Needed: the top of a miniature outrunner's rotor. It carries the magnet ring, grips the shaft and drives the propeller. Heights are from the motor's mounting face.

- Shaft: seat 2.02, with a 2.8 flange under the cap at 7.8.
- Steel ring: 14.8 outside, 13.6 bore, upper end at 7.6, bonded on.
- Twelve magnets inside the ring, 2.5 wide, upper ends at 6.8. They must be evenly spaced.
- The fixed stator inside is 11 across and its coils reach 7.35.
- Propeller: hub 8.6 across, seated at 9.8, held by two M2 screws on a 5.0 circle that reach 2.0 below the seat.
- Torque to 13 mN m, thrust 1.2 N, speed to 63,000 rpm.
- The coils need cooling air.

The yearly need is 8,000.

Balance at 63,000 rpm depends on the ring and shaft sharing one axis. So the spigot, the recess and the shaft bore are turned in one chucking, in 7075 for low mass and sound threads.

The spigot is 13.57, which leaves 0.03 for adhesive in the ring. Its lower 0.8 is milled into a comb of twelve pockets 2.55 wide. Each magnet drops into one, so the spacing needs no jig.

The recess ends at 7.8, 0.45 above the coils. The middle is 2.0 thick, which gives the propeller screws their full thread and the shaft seat its length. The 2.00 bore is tight on the 2.02 seat, because thrust pulls the cap off the flange. The two screws take the torque: 13 mN m at 2.5 radius is 2.6 N each.

Outside the boss the top slopes down to a rim 0.8 thick, to save weight. Six curved vents start at radius 4.4, just beyond the propeller's hub, so it can't cover them.

The part in CadQuery (millimetres):

```python
"""Rotor cap."""

import math

import cadquery as cq

M2 = 2.0
MOTOR_D = 14.8
MOTOR_H = 9.8
POLES = 12
MAGNET_W = 2.5
BOND = 0.03
RING_Z, RING_H = 2.8, 4.8
RING_BORE = 13.6
RIM_Z = RING_Z + RING_H
SPIGOT_H = 0.8
RECESS_D = 12.4
RECESS_Z = 7.8
FINGER_H, POCKET_W = 0.8, MAGNET_W + 0.05  # the cap's comb that spaces the magnets
RIM_H, CONE_Z, CONE_D, BOSS_D = 0.8, 9.4, 8.8, 8.0
VENTS, VENT_R, VENT_W, VENT_SPAN = 6, 5.25, 1.7, 24
CAP_BORE = 2.0
LEAD_IN = 0.1
PROP_PCD = 5.0


def turned(points):
    """A half section (radius, z) revolved about z."""
    return cq.Workplane("XZ").polyline(points).close().revolve(360, (0, 0, 0), (0, 1, 0))


def arc_slot(radius, width, span, height):
    """A round-ended slot along an arc about z, centred on +x."""
    a, r = math.radians(span / 2), width / 2
    c, s = math.cos(a), math.sin(a)
    inner, outer = radius - r, radius + r
    end_x, end_y = radius * c - r * s, radius * s + r * c
    return (
        cq.Workplane("XY")
        .moveTo(inner * c, -inner * s)
        .threePointArc((inner, 0), (inner * c, inner * s))
        .threePointArc((end_x, end_y), (outer * c, outer * s))
        .threePointArc((outer, 0), (outer * c, -outer * s))
        .threePointArc((end_x, -end_y), (inner * c, -inner * s))
        .close()
        .extrude(height)
    )


spigot, lip, bore = (RING_BORE - BOND) / 2, RIM_Z - SPIGOT_H - FINGER_H, CAP_BORE / 2
cap = turned([
    (bore + LEAD_IN, RECESS_Z), (RECESS_D / 2, RECESS_Z), (RECESS_D / 2, lip),
    (spigot - LEAD_IN, lip), (spigot, lip + LEAD_IN), (spigot, RIM_Z),
    (MOTOR_D / 2, RIM_Z), (MOTOR_D / 2, RIM_Z + RIM_H), (CONE_D / 2, CONE_Z),
    (BOSS_D / 2, MOTOR_H), (bore, MOTOR_H), (bore, RECESS_Z + LEAD_IN),
])

pockets = (
    cq.Workplane("XY", origin=(0, 0, lip))
    .polarArray(spigot, 0, 360, POLES)
    .rect(2 * (RING_BORE - RECESS_D), POCKET_W)
    .extrude(FINGER_H)
)
cap = cap.cut(pockets)

vent = arc_slot(VENT_R, VENT_W, VENT_SPAN, MOTOR_H - RECESS_Z).translate((0, 0, RECESS_Z))
for i in range(VENTS):
    cap = cap.cut(vent.rotate((0, 0, 0), (0, 0, 1), i * 360 / VENTS))

prop_holes = (
    cq.Workplane("XY")
    .polarArray(PROP_PCD / 2, 90, 360, 2)
    .circle(M2 / 2)
    .extrude(MOTOR_H + 1)
)
result = cap.cut(prop_holes)
```
